Needed: a cover that keeps coolant off a motor's encoder and carries its cable receptacle. Datum: the cover's joint face on the motor axis; depths run rearward, y up.

- Joint: a flat pad, 82 mm round with a 40 mm wide neck up to y 50, under a gasket squeezed to 0.4 mm. A 59 mm pilot on the pad reaches 2.6 mm in. Four M3 screws on a 72 mm circle at 45°.
- Encoder: 44 mm round, ending at depth 31.6. Its fixing wings and their screws reach 29.4 mm from the axis, down to depth 6.3. Leads circle it at up to 24.8 mm radius.
- Receptacle, pointing up: seat at y 50, axis at depth 19.1; 38 mm square base, M3 screws on a 29.4 mm square, rear barrel 28.6 mm across and 11 long.
- IP67.
- Made 12,000 times a year.

I make this a die casting in A380, drawn off the joint face, with a slide from above for the receptacle's hole.

The receptacle sets the length: its 38 mm base starts 0.1 mm behind the joint, so the cover is 39.6 mm long. The foot is 82 mm wide to suit the pad and hold the fixing wings. Behind them the cover cones down to a 60 mm cup, which still clears the ring of leads by about 1.7 mm. Walls are 3 mm.

Inside the neck, two ledges thicken the roof to about 10 mm where the receptacle's M3 threads go 7.5 mm deep; between them it is about 4 mm. Four bosses carry the cover screws, with head seats 7 mm from the joint. The bosses' inner sides are cut to 59 mm and centre the cover on its pilot. Only the joint, this bore, the receptacle's seat and the screw holes are machined. Three shallow stripes mark one side.

CAD program (FreeCAD, mm):

```python
"""Encoder cover."""

import math
import FreeCAD as App
import Part
from FreeCAD import Vector

FLANGE_T = 10
STOCK = 0.5
CAST_FILLET = 0.8
DRAFT_OUT, DRAFT_IN = 1.5, 3  # on short walls
DRAFT_LONG_OUT, DRAFT_LONG_IN = 0.85, 1.7  # on walls over 30 deep
CLEAR = {3: 3.4, 4: 4.5, 6: 6.6}
PITCH = {3: 0.5, 4: 0.7, 5: 0.8, 6: 1, 8: 1.25}
DRILL_POINT = 140
LEAD_PIN_D, LEAD_PIN_L = 2.7, 7.5  # cored leads of the M3 holes
HOUSING_L = 176
SEAM = -FLANGE_T - HOUSING_L
SHIELD_L = 33
PAD_H = 3
COVER_PILOT_D, COVER_PILOT_H = 59, 3
PAD_FACE = -SHIELD_L - PAD_H
GASKET_GAP = 0.4
COVER_L, COVER_WALL = 39.6, 3
COVER_FOOT_D, COVER_FOOT_L = 82, 8
CUP_D, CUP_FROM = 60, 15.5
NECK_W, NECK_TOP, NECK_BLEND = 40, 50, 1.5
NECK_ROOF, NECK_LEDGE = 4, (11.5, 39.5)  # the ledges take the receptacle's screws
COVER_CIRCLE, COVER_SEAT, COVER_POCKET_W, COVER_BOSS_D = 72, 7, 9, 14
STRIPES, STRIPE_W, STRIPE_PITCH, STRIPE_DEPTH, STRIPE_FROM, STRIPE_L = 3, 2.2, 3.3, 0.3, 16, 10
COVER_Z = SEAM + PAD_FACE - GASKET_GAP
SIGNAL_Z = -241.5
SOCKET_HOLES = 29.4
SOCKET_TAIL_D = 28.6
SOCKET_THREAD_DEPTH = 7.5
ORIGIN, AXIS = Vector(0, 0, 0), Vector(0, 0, 1)
UP, DOWN = Vector(0, 1, 0), Vector(0, -1, 0)  # of the neck


def lean(depth, angle):
    """What a wall of that draft gains or loses over a depth."""
    return depth * math.tan(math.radians(angle))


def polar(radius, angle):
    return radius * math.cos(math.radians(angle)), radius * math.sin(math.radians(angle))


def quarters(x, y):
    return [(x, y), (-y, x), (-x, -y), (y, -x)]


def corners(across, along):
    return [(sx * across / 2, sy * along / 2) for sx, sy in ((-1, -1), (1, -1), (1, 1), (-1, 1))]


def rounded_outline(points, radii):
    """A closed polygon, each corner rounded by its radius."""
    bends = []
    for i, (p, radius) in enumerate(zip(points, radii)):
        if radius:
            u = (points[i - 1] - p).normalize()
            v = (points[(i + 1) % len(points)] - p).normalize()
            half = u.getAngle(v) / 2
            reach = radius / math.tan(half)
            middle = p + (u + v).normalize() * (radius / math.sin(half) - radius)
            bends.append((p + u * reach, middle, p + v * reach))
        else:
            bends.append((p,))
    edges = []
    for i, bend in enumerate(bends):
        edges.append(Part.LineSegment(bends[i - 1][-1], bend[0]).toShape())
        if len(bend) == 3:
            edges.append(Part.Arc(*bend).toShape())
    return Part.Wire(edges)


def half_section(*points):
    """A closed (radius, z) outline to revolve; a third number rounds that corner."""
    return Part.Face(rounded_outline([Vector(point[0], 0, point[1]) for point in points],
                                     [point[2] if len(point) == 3 else 0 for point in points]))


def slab(width, top, depth, z, radius=0, x=0):
    """A rectangle at height z whose upper side lies at y = top."""
    return rounded_outline([Vector(x + cx, top - depth / 2 + cy, z) for cx, cy in corners(width, depth)], [radius] * 4)


def hanging(width, upper, depth, top, bottom, angle, radius=0, x=0):
    """A slab drawn down from z = top to bottom, leaning inward by its draft."""
    inset = lean(top - bottom, angle)
    return Part.makeLoft([
        slab(width, upper, depth, top, radius, x),
        slab(width - 2 * inset, upper - inset, depth - 2 * inset, bottom, radius - inset if radius else 0, x),
    ], True, True)


def slot(start, end, radius, z):
    """A slot along x between two centres."""
    a, b = Vector(end, -radius, z), Vector(end, radius, z)
    c, d = Vector(start, radius, z), Vector(start, -radius, z)
    return Part.Wire([
        Part.Arc(a, Vector(end + radius, 0, z), b).toShape(),
        Part.LineSegment(b, c).toShape(),
        Part.Arc(c, Vector(start - radius, 0, z), d).toShape(),
        Part.LineSegment(d, a).toShape(),
    ])


def drill_depth(size, thread_depth):
    return thread_depth + 1.6 * PITCH[size]


def tapped(size, depth, mouth):
    """The room of a blind tapped hole, downward from its mouth in the neck."""
    core, deep = (size - PITCH[size]) / 2, drill_depth(size, depth)
    thread = Part.makeCylinder(size / 2, depth, mouth, DOWN)
    drill = Part.makeCylinder(core, deep, mouth, DOWN)
    point = Part.makeCone(core, 0, lean(core, 90 - DRILL_POINT / 2), mouth + DOWN * deep, DOWN)
    return thread.multiFuse([drill, point]).removeSplitter()


def cored_lead(depth, position, mouth=LEAD_PIN_D, draft=2):
    """The tapered pin of a die that leads a drill, downward from its position."""
    return Part.makeCone(mouth / 2, mouth / 2 - lean(depth, draft), depth, position, DOWN)


COVER_SCREWS = quarters(*polar(COVER_CIRCLE / 2, 45))
SOCKET_SCREWS = corners(SOCKET_HOLES, SOCKET_HOLES)


def socket_hole(height=NECK_TOP + 2):
    """The receptacle's hole in the neck and the leads of its screws, which a slide forms."""
    low = NECK_LEDGE[1] - 2
    z = SIGNAL_Z - COVER_Z
    hole = Part.makeCone(SOCKET_TAIL_D / 2 + 0.2, SOCKET_TAIL_D / 2 + 0.2 + lean(height - low, 2.5), height - low,
                         Vector(0, low, z), UP)
    return hole.multiFuse([cored_lead(LEAD_PIN_L, Vector(x, NECK_TOP + 2 * STOCK, z - y)) for x, y in SOCKET_SCREWS])


def cover_room(stock=STOCK):
    """The inside of the cover: cup, cone and neck, less the screw bosses."""
    foot, cup, end = COVER_FOOT_D / 2 - COVER_WALL, CUP_D / 2 - COVER_WALL, COVER_WALL - COVER_L
    knee, waist = 1.5 - COVER_FOOT_L, 1.5 - CUP_FROM
    room = half_section((0, stock), (foot, stock), (foot - lean(stock - knee, DRAFT_IN), knee, 2), (cup, waist, 2),
                        (cup - lean(waist - end, DRAFT_LONG_IN), end, CAST_FILLET), (0, end)).revolve(ORIGIN, AXIS, 360)
    for width, top in ((NECK_W - 2 * COVER_WALL + 0.6, NECK_LEDGE[1] + 0.5), (2 * NECK_LEDGE[0] + 1, NECK_TOP - NECK_ROOF + 0.5)):
        room = room.fuse(hanging(width, top, top - 10, stock, end, DRAFT_LONG_IN, 2.2)).removeSplitter()
    for x, y in COVER_SCREWS:
        room = room.cut(Part.makeCone(COVER_BOSS_D / 2 + lean(CUP_FROM, DRAFT_IN), COVER_BOSS_D / 2, CUP_FROM,
                                      Vector(x, y, stock - CUP_FROM)))
    return room


def cover_blank(stock=STOCK):
    """The encoder cover's cast outside; the die parts at the joint face."""
    foot, cup = COVER_FOOT_D / 2, CUP_D / 2
    tip = cup - lean(COVER_L - CUP_FROM, 1)
    casting = half_section((0, stock), (foot, stock), (foot - lean(COVER_FOOT_L, DRAFT_OUT), -COVER_FOOT_L),
                           (cup, -CUP_FROM, 2), (tip, -COVER_L), (0, -COVER_L)).revolve(ORIGIN, AXIS, 360)
    neck = hanging(NECK_W + 0.6, NECK_TOP + 2 * stock, NECK_TOP, stock, -COVER_L, DRAFT_LONG_OUT)
    casting = casting.fuse(neck).removeSplitter()
    # where the neck runs into the cup
    casting = casting.makeFillet(NECK_BLEND, [
        e for e in casting.Edges
        if abs(abs(e.CenterOfMass.x) - NECK_W / 2) < 1 and 5 < e.CenterOfMass.y < NECK_TOP - 5 and e.BoundBox.ZLength > 0.1
    ])
    rear = min(casting.Faces, key=lambda f: f.CenterOfMass.z)
    casting = casting.makeFillet(0.8, [e for e in rear.Edges if e.CenterOfMass.y < NECK_TOP - 1])

    inner, outer = COVER_CIRCLE / 2, COVER_CIRCLE / 2 + COVER_POCKET_W
    radius, depth = (COVER_POCKET_W - 0.5) / 2, CUP_FROM + 2 - COVER_SEAT
    pocket = Part.makeLoft([
        slot(inner, outer, radius, -COVER_SEAT),
        slot(inner, outer, radius + lean(depth, DRAFT_IN), -COVER_SEAT - depth),
    ], True, True)
    for k in range(4):
        casting = casting.cut(pocket.rotated(ORIGIN, AXIS, 45 + 90 * k))

    # three shallow stripes that run over the rear edge
    core = half_section((0, STRIPE_DEPTH - COVER_L), (tip - STRIPE_DEPTH - 0.5, STRIPE_DEPTH - COVER_L),
                        (tip - STRIPE_DEPTH, STRIPE_DEPTH + 0.5 - COVER_L),
                        (cup - STRIPE_DEPTH, -CUP_FROM), (0, -CUP_FROM)).revolve(ORIGIN, AXIS, 360)
    for k in range(STRIPES):
        y = (k - (STRIPES - 1) / 2) * STRIPE_PITCH
        width = STRIPE_W - 0.2
        stripe = hanging(cup, y + width / 2, width, STRIPE_L - COVER_L, -COVER_L - 1, -1,
                         x=-STRIPE_FROM - lean(y, 20) - cup / 2)
        casting = casting.cut(stripe.cut(core))
    return casting


cover = cover_blank().cut(cover_room()).cut(socket_hole())
cover = cover.common(Part.makeBox(100, 50 + NECK_TOP, 50, Vector(-50, -50, -50)))
cover = cover.cut(Part.makeCylinder(COVER_PILOT_D / 2, COVER_PILOT_H, Vector(0, 0, -COVER_PILOT_H)))
for x, y in COVER_SCREWS:
    cover = cover.cut(Part.makeCylinder(CLEAR[3] / 2, COVER_L + 2, Vector(x, y, -COVER_L - 1)))
for x, y in SOCKET_SCREWS:
    cover = cover.cut(tapped(3, SOCKET_THREAD_DEPTH, Vector(x, NECK_TOP, SIGNAL_Z - COVER_Z - y)))

result = cover.removeSplitter()
Part.show(result)
```
